Slurry must be led under a magnetic drum of 525 mm radius, whose skin moves with the stream at 1.3 m/s, and this pan forms the floor of that passage. Taking the drum's axis as datum, the pan is welded between end walls 2,480 mm apart and to a back plate 727 mm behind the axis, about 190 mm below axis level, and a feed weir stands on it 690 mm behind the axis. The magnets begin up to 57° before the drum's lowest point and their field halves every 44 mm from the skin; up to 160 m³/h of abrasive slurry should pass at no more than half the skin's speed and fall away freely from 25° past the lowest point, with 60 pans needed a year.

Two things pull on the gap: a wide one puts magnetite out of the magnets' reach, and a narrow one hurries the slurry. At 40 mm the field at the pan is still about half that on the skin, and 160 m³/h runs at 0.45 m/s, a third of the skin's speed.

The pan follows the drum from 62° before the lowest point, ahead of the first magnet at any setting, to 15° past it. A flat at each end of the arc eases rolling, 40 mm long next to the bend and 45 mm at the free edge; the last one ends near 19.5°, clear of the tailings' way out. Behind the arc, a shelf sloping at 10° carries the weir and keeps sand moving.

The sheet is 5 mm stainless 304. Mild steel this close would draw the field and hold magnetite. It is laser cut, bent once at 8 mm inside radius, rolled to 565 mm, then welded in and painted.

CAD program (FreeCAD, mm):

```python
"""Feed pan.

The origin is the middle of the sheet at the pan's rear edge, halfway between the end walls.
x points downstream, y up and z along the drum, whose axis lies at x = 727, y = 191.
"""

from math import cos, radians, sin, tan

import FreeCAD as App
import Part
from FreeCAD import Vector


def polar(r, angle, about=(0, 0)):
    return about[0] + r * cos(radians(angle)), about[1] + r * sin(radians(angle))


SHEET = 5
AXIS_Z = 1175
DRUM_R = 525
TANK_Y, BEND_R, PAN_GAP = 1240, 8, 40
REAR_X = -730
CREST = 62
PAN_END = 15
PAN_FLAT = 45
SHELF_SLOPE = 10


def pan_line(start, end, gap):
    """The tangents that hold the pan's arc between two angles from the drum's lowest point."""
    r = DRUM_R + gap + SHEET / 2
    first, last = (polar(r, a - 90, (0, AXIS_Z)) for a in (start, end))
    return [
        polar(-PAN_FLAT, start, first),
        polar(r / cos(radians(end - start) / 2), (start + end) / 2 - 90, (0, AXIS_Z)),
        polar(PAN_FLAT, end, last),
    ]


def slope_to(point, slope, x):
    return x, point[1] - (x - point[0]) * tan(radians(slope))


FEED_PAN = pan_line(-CREST, PAN_END, PAN_GAP)
FEED_PAN = [slope_to(FEED_PAN[0], SHELF_SLOPE, REAR_X + SHEET / 2 * (1 + sin(radians(SHELF_SLOPE))))] + FEED_PAN
t = SHEET
width = 2 * TANK_Y
radii = [BEND_R, DRUM_R + PAN_GAP]
headings = [-SHELF_SLOPE, -CREST, PAN_END]

ox, oy = FEED_PAN[0]
line = [(x - ox, y - oy) for x, y in FEED_PAN]

# Ends of the straight runs and middles of the bends along the sheet's middle, each with its heading
stations = [(line[0], headings[0])]
for corner, r, a, b in zip(line[1:-1], radii, headings, headings[1:]):
    setback = (r + t / 2) * tan(radians(abs(b - a)) / 2)
    inset = setback * tan(radians(b - a) / 4)
    middle = (a + b) / 2
    stations += [
        (polar(-setback, a, corner), a),
        (polar(inset, middle + 90, corner), middle),
        (polar(setback, b, corner), b),
    ]
stations.append((line[-1], headings[-1]))

top = [Vector(*polar(t / 2, a + 90, p), -width / 2) for p, a in stations]
bottom = [Vector(*polar(-t / 2, a + 90, p), -width / 2) for p, a in stations]

outline = [
    Part.LineSegment(top[0], top[1]),
    Part.Arc(top[1], top[2], top[3]),
    Part.LineSegment(top[3], top[4]),
    Part.Arc(top[4], top[5], top[6]),
    Part.LineSegment(top[6], top[7]),
    Part.LineSegment(top[7], bottom[7]),
    Part.LineSegment(bottom[7], bottom[6]),
    Part.Arc(bottom[6], bottom[5], bottom[4]),
    Part.LineSegment(bottom[4], bottom[3]),
    Part.Arc(bottom[3], bottom[2], bottom[1]),
    Part.LineSegment(bottom[1], bottom[0]),
    Part.LineSegment(bottom[0], top[0]),
]

profile = Part.Face(Part.Wire([edge.toShape() for edge in outline]))
result = profile.extrude(Vector(0, 0, width))
Part.show(result)
```
